- Counterweight for the lid catch of a benchtop centrifuge. A 27 g solenoid plunger hangs on the catch 54 mm below its pivot, and a sideways knock could swing the hook open. One weight on each face of the catch must together balance at least two thirds of the plunger.
- Datum: catch pivot, x toward the hook's point, y up.
- The catch is 1.5 mm thick, with 3 mm holes at (-5, 14) and (8, 14). It swings 5.3°, its top toward -x.
- Lower pivot: 8 mm body at (0, 0). Fixed guide post at (0, 28): 8 mm body behind the catch, 4 mm stem in front. A 7 mm clip is pushed onto that stem from +x after the weights are on.
- Room: 5.75 mm between catch and frame; a switch at x = 15.9; a frame ear at x = -15.5; the lid's striker down to y = 37 between x = -3 and 3.
- Indoors, 5 to 40 °C; drips of blood or ethanol possible.
- 8,000 a year, one shape for both faces.

The plunger's moment is 27 x 54 = 1,458 g mm, so each weight owes about 490 g mm within a small space. Steel does it: 25.3 g with its centre 20.2 mm above the pivot gives 511 g mm. Aluminium of the same size would give about 176.

The plate is 25.5 x 30.5 mm and 5 mm thick, which leaves 0.75 mm to the frame. Its foot, at y = 6, passes the lower pivot's body by 2 mm.

The slot round the guide post is 9.5 mm high, 0.75 mm clear of the 8 mm body above and below. The clip decides its length. Set down beside the stem, the clip's centre is 3.5 + 2 = 5.5 mm off and its edge reaches x = 9; the slot ends at 9.75.

A flat plate with plain through features suits laser cutting and fits either face. The two 3 mm holes are drilled in the catch's own jig, so that spring pins join all three plates. Zinc plating guards against drips.

The model, in CadQuery:

```python
"""Catch cheek."""

import cadquery as cq

PIVOT_Y = 98
GUIDE_Y = 126
CHEEK_X = (-10.5, 15)
CHEEK_Y = (6, 36.5)
CHEEK_T = 5
CHEEK_PINS = [(-5, 14), (8, 14)]
PIVOT_BODY_D = 8

(left, right), (foot, top) = CHEEK_X, CHEEK_Y

cheek = (
    cq.Workplane("XY")
    .moveTo((left + right) / 2, (foot + top) / 2)
    .rect(right - left, top - foot)
    .extrude(CHEEK_T)
    .edges("|Z")
    .fillet(1)
)

slot = (
    cq.Workplane("XY")
    .center(2.5, GUIDE_Y - PIVOT_Y)
    .slot2D(PIVOT_BODY_D + 6.5, PIVOT_BODY_D + 1.5)
    .extrude(CHEEK_T)
)
pins = cq.Workplane("XY").pushPoints(CHEEK_PINS).circle(1.5).extrude(CHEEK_T)

result = cheek.cut(slot).cut(pins)
```
